The back half of a toy robot's body closes the torso and legs over the wiring and holds the arms in. Datum: floor under the toy's middle, x left, y rear, z up, in mm.

It meets the front half at y 0, from the soles at z 58 to the neck. The torso is 41.8 wide at z 134, and at z 73 the legs lie between x 4.4 and 26.6 on each side. The front half has 5 mm screw bosses, 1 mm proud of the seam, at x 0, z 127 and x ±17.5, z 78, for 2.3 × 8 screws.

The arms turn on 9 mm pegs at z 141, borne from x ±22 in to ±18, with an 11.4 flange and a hanging 6 mm lug inside. They must stop 23 degrees behind hanging. The helmet's floor lies from z 149.5 to 151, with an opening of 16.2 × 14.2.

Falls from 0.85 m are normal. Make 200,000 a year.

This half is mostly a cover, so I keep it a plain ABS shell of 1.5 mm, moulded and drawn backwards.

Three 7.4 mm tubes run to the seam. Each takes the front's boss by 1 mm, which lines the halves up. The screw's head bears 2.6 mm behind the seam, so an 8 mm screw has 6.4 mm in the front's boss. Wells of 4.9 mm sink the heads into the back.

At the shoulders, half bores of 9.2 mm close round the pegs. The flanges inside are wider than the bores, so the arms can't be pulled out once the screws are in. A rib inside each shoulder meets the lug at the rear end of the swing. The half neck spreads by 2.5 mm on each side above the helmet's floor and holds it down. A belt and an upper back plate stand 0.8 mm proud to carry the armour round.

CAD program (CadQuery, mm):

```python
"""Body back."""

import cadquery as cq
from math import cos, hypot, radians, sin, tan

WALL = 1.5
PLAY = 0.2
DRAFT, CORE_DRAFT = 1.2, 0.6
CLEAR_D, HEAD_ROOM_D, BOSS_D, TUBE_D = 2.5, 4.9, 5, 7.4
SPIGOT, SEAT = 1, 2.6  # a boss enters its tube by SPIGOT; the screw's head bears SEAT behind the seam
POST_X = 15.5
SOLE_Z, NECK_Z = 58, 149
TORSO = [(99, -18.3, 18.3, 15, 11, 2.9), (103, -17.3, 17.3, 16, 11.5, 2.6), (108, -15.7, 15.7, 16.7, 11.5, 2.4),
         (113, -15.2, 15.2, 17, 11.5, 2.4), (119, -17.7, 17.7, 19, 12.5, 2.9), (127, -20.6, 20.6, 21, 14.5, 4), (134, -20.9, 20.9, 21.3, 15, 4.4),
         (141, -20.9, 20.9, 19.3, 14.5, 3.8), (146, -20.2, 20.2, 16.5, 13, 3.2), (NECK_Z, -18, 18, 13.5, 11, 2.8)]
LEG = [(64, 4.4, 26.6, 13, 16.5, 2.5), (73, 4.4, 26.6, 12.7, 17, 2.3), (78, 4.8, 26.3, 12, 16.5, 2.2), (83, 5.4, 25, 11.7, 14, 2.2),
       (88, 6, 23.3, 12, 9.5, 2.3), (92, 5.5, 21.8, 12.4, 8.5, 2.3), (99, 3.5, 17.3, 11, 8, 2.2), (103.5, 3, 14.5, 9.5, 7.5, 2.2)]
CROTCH, CROTCH_DEPTH = (11, 95.5), 8.5  # its width and lowest point
FOOT = [(SOLE_Z, 7, 24, 20.5, 12.5, 2.4), (60, 5.5, 25.5, 22.5, 14.5, 2.4), (64, 5.1, 25.9, 23, 15.3, 2.3), (68, 5.3, 25.7, 21, 15, 2.3),
        (72, 5.8, 25.2, 16, 14.5, 2.2), (75, 7, 24, 10, 14, 2.2), (78, 8, 23, 6.5, 13, 2.2)]
GREAVE_Z = 67.5
BELT_Z, BELT_H, RELIEF = 110, 5, 0.8
BREASTPLATE = [(0, 116), (10, 118), (17, 123.5), (25, 129), (25, 147.4), (17, 147.4), (9.5, 139), (0, 139)]
ANKLE_Z, ANKLE_D = 69, 15
NECK_W, NECK_L, NECK_EAR = 16, 14, 2.5
BODY_SCREWS = [(0, 127), (POST_X + 2, 78), (-POST_X - 2, 78)]
CHIN_Z = 149.5
SHOULDER_Z = 141
PAD_X = 22
ARM_SWING = 22
ARM_RANGE = 45
PEG_D = 9
PEG_IN_X = 18
LUG_W = 6
STOP_AT = 7.6
SIDES = (1, -1)


def slope(angle):
    return tan(radians(angle))


def boss(y, d, length, draft=CORE_DRAFT):
    """Round features on the body's screws, d across at y, that narrow towards the back (or widen, with a negative draft)."""
    top = d / 2 - length * slope(draft)
    return cq.Workplane().newObject(
        [cq.Solid.makeCone(d / 2, top, length, cq.Vector(x, y, z), cq.Vector(0, 1, 0)) for x, z in BODY_SCREWS]
    )


def symmetric(half):
    """The whole of an outline whose right half is given."""
    whole = half + [(-x, z) for x, z in half[::-1] if x]
    return [p for a, p, b in zip(whole[-1:] + whole, whole, whole[1:] + whole) if not a[1] == p[1] == b[1]]


def flowing(rows, column, z):
    """A size between the rows, on a curve that never overshoots them."""
    heights, values = [row[0] for row in rows], [row[column] for row in rows]
    rates = [(b - a) / (q - p) for a, b, p, q in zip(values, values[1:], heights, heights[1:])]
    slopes = [rates[0], *(2 * p * q / (p + q) if p * q > 0 else 0 for p, q in zip(rates, rates[1:])), rates[-1]]
    k = min(max(sum(h <= z for h in heights) - 1, 0), len(rates) - 1)
    step = heights[k + 1] - heights[k]
    t = (z - heights[k]) / step
    return ((1 + 2 * t) * values[k] + t * step * slopes[k]) * (1 - t) ** 2 + ((3 - 2 * t) * values[k + 1] + (t - 1) * step * slopes[k + 1]) * t * t


def half_section(z, x0, x1, y0, y1, fullness, tilt):
    """Half a level outline, from its widest line at y0 out to y1, with draft at its sides. Fullness 2 is an ellipse, 4 nearly square."""
    middle, half, depth, handle = (x0 + x1) / 2, (x1 - x0) / 2, y1 - y0, (8 * 0.5 ** (1 / fullness) - 4) / 3
    lean = slope(DRAFT) * depth * handle
    poles = [(half, 0), (half - lean, handle), ((half - lean) * handle, 1), (0, 1)]
    quarters = [[cq.Vector(middle + s * u, y0 + depth * v, z + tilt * depth * v) for u, v in poles][::s] for s in SIDES]
    return cq.Wire.assembleEdges([*(cq.Edge.makeBezier(quarter) for quarter in quarters), cq.Edge.makeLine(quarters[1][-1], quarters[0][0])])


def limb(rows, inset=0.0):
    """The back half of the torso, the left leg or the left foot, inset from its skin. An inset half reaches past the seam."""
    low, high, past = rows[0][0] + abs(inset), rows[-1][0] - abs(inset), max(inset, 0) / 3
    sections, count = [], round((high - low) / 6) + 5
    for k in range(count + 1):
        z, sizes = low + (high - low) * k / count, []
        for column, inward in ((1, 1), (2, -1), (4, -1)):
            rate = (flowing(rows, column, z + 1) - flowing(rows, column, z - 1)) / 2
            sizes.append(flowing(rows, column, z) + inward * inset * hypot(1, rate))
        sections.append(half_section(z, sizes[0], sizes[1], -past, sizes[2], flowing(rows, 5, z), slope(DRAFT) * (1 - 2 * k / count)))
    return cq.Workplane(obj=cq.Solid.makeLoft(sections))


def seam_plane(y):
    """A plane for outlines in (x, z), facing out of the back half and seen from behind."""
    return cq.Plane(origin=(0, y, 0), xDir=(-1, 0, 0), normal=(0, 1, 0))


def body_form(inset=0.0):
    """Half of the torso with both legs; each shin overhangs its foot."""
    climb = radians(-2 * DRAFT)
    greave = cq.Plane(origin=(0, 0, GREAVE_Z + inset), xDir=(1, 0, 0), normal=(0, sin(climb), cos(climb)))
    above = cq.Workplane(greave).rect(80, 80).extrude(60)
    wide, low, past = CROTCH[0] / 2 - inset, CROTCH[1] + inset, inset / 3
    crotch = (
        cq.Workplane(seam_plane(-past))
        .polyline(symmetric([(wide - 2.6, low), (wide + 1.4, low + 5.6), (0, low + 5.6)]))
        .close()
        .extrude(CROTCH_DEPTH - inset + past, taper=DRAFT)
    )
    return (
        limb(LEG, inset)
        .intersect(above)
        .union(limb(FOOT, inset).cut(above))
        .mirror("YZ", union=True)
        .union(limb(TORSO, inset))
        .union(crotch)
    )


# belt and breastplate stand proud of the skin
armour = (
    cq.Workplane(seam_plane(-1))
    .polyline(symmetric(BREASTPLATE))
    .close()
    .moveTo(0, BELT_Z)
    .rect(40, BELT_H)
    .extrude(30)
    .intersect(limb(TORSO, -RELIEF))
)

# shoulder pads and ankle discs, halved by the seam; the discs are slightly coned
pad = (
    cq.Workplane("XY", origin=(0, 0, SHOULDER_Z))
    .polyline([(PAD_X - 3, 0), (PAD_X - 3, -7.2), (PAD_X, -7.2 + 3 * slope(15)), (PAD_X, 0)])
    .close()
    .revolve(360, (0, 0, 0), (1, 0, 0))
)
discs = cq.Workplane("XY", origin=(0, 0, ANKLE_Z))
for x, way in ((LEG[0][1] + 1.3, -1), (LEG[0][2] - 1.3, 1)):
    discs = discs.polyline([(x, 0), (x, -ANKLE_D / 2 - 0.7), (x + way * 1.9, -ANKLE_D / 2 + 0.7), (x + way * 2.4, 0)]).close()
discs = (
    discs.revolve(360, (0, 0, 0), (1, 0, 0))
    .union(pad)
    .intersect(cq.Workplane(seam_plane(0)).rect(100, 400).extrude(20))
    .mirror("YZ", union=True)
)

# the helmet closes under its ears
ear_z = CHIN_Z + WALL + PLAY / 2
neck_low, neck_high = NECK_Z - 1, ear_z + 0.8
neck = (
    cq.Workplane(seam_plane(0))
    .moveTo(0, ear_z + 0.8)
    .rect(NECK_W + 2 * NECK_EAR, 1.6)
    .extrude(NECK_L / 2, taper=CORE_DRAFT)
    .moveTo(0, (neck_low + neck_high) / 2)
    .rect(NECK_W, neck_high - neck_low)
    .extrude(NECK_L / 2, taper=CORE_DRAFT)
)

# shoulder bearings
bearings = (
    cq.Workplane("XZ", origin=(0, 19, SHOULDER_Z))
    .pushPoints([(s * (PEG_IN_X + 2.5), 0) for s in SIDES])
    .rect(5.4, 16)
    .extrude(20, taper=CORE_DRAFT)
)

# arm stops
lean = radians(ARM_RANGE - ARM_SWING)
stop_y, stop_z = STOP_AT * sin(lean) + LUG_W / 2 * cos(lean), SHOULDER_Z - STOP_AT * cos(lean) + LUG_W / 2 * sin(lean)
stops = (
    cq.Workplane("XZ", origin=(0, stop_y + 18, stop_z + 1.42))
    .pushPoints([(s * (PEG_IN_X - 0.4), 0) for s in SIDES])
    .rect(5, 3.2)
    .extrude(18, taper=CORE_DRAFT)
)

# the room inside, less its bosses and ribs
room = body_form(WALL).cut(boss(-1, TUBE_D, 26, -CORE_DRAFT)).cut(bearings).cut(stops)
neck_room = (
    cq.Workplane(seam_plane(-1))
    .moveTo(0, NECK_Z + 1)
    .rect(NECK_W - 2 * WALL, 10)
    .extrude(NECK_L / 2 + 1 - WALL, taper=CORE_DRAFT)
)

# bearings of the arms' pegs
pegs = cq.Workplane("YZ", origin=(-PAD_X - 1, 0, SHOULDER_Z)).circle((PEG_D + PLAY) / 2).extrude(2 * PAD_X + 2)

body = body_form().union(armour).union(discs).union(neck).cut(room).cut(neck_room).cut(pegs)

# each tube's mouth is at the seam: socket for the boss, clearance hole and the screw's well
clearance = cq.Workplane(seam_plane(0)).pushPoints(BODY_SCREWS).circle(CLEAR_D / 2).extrude(SEAT)
body = (
    body.cut(boss(-PLAY, BOSS_D + PLAY, SPIGOT + PLAY))
    .cut(clearance)
    .cut(boss(SEAT, HEAD_ROOM_D, 20, -CORE_DRAFT))
)

result = body
```
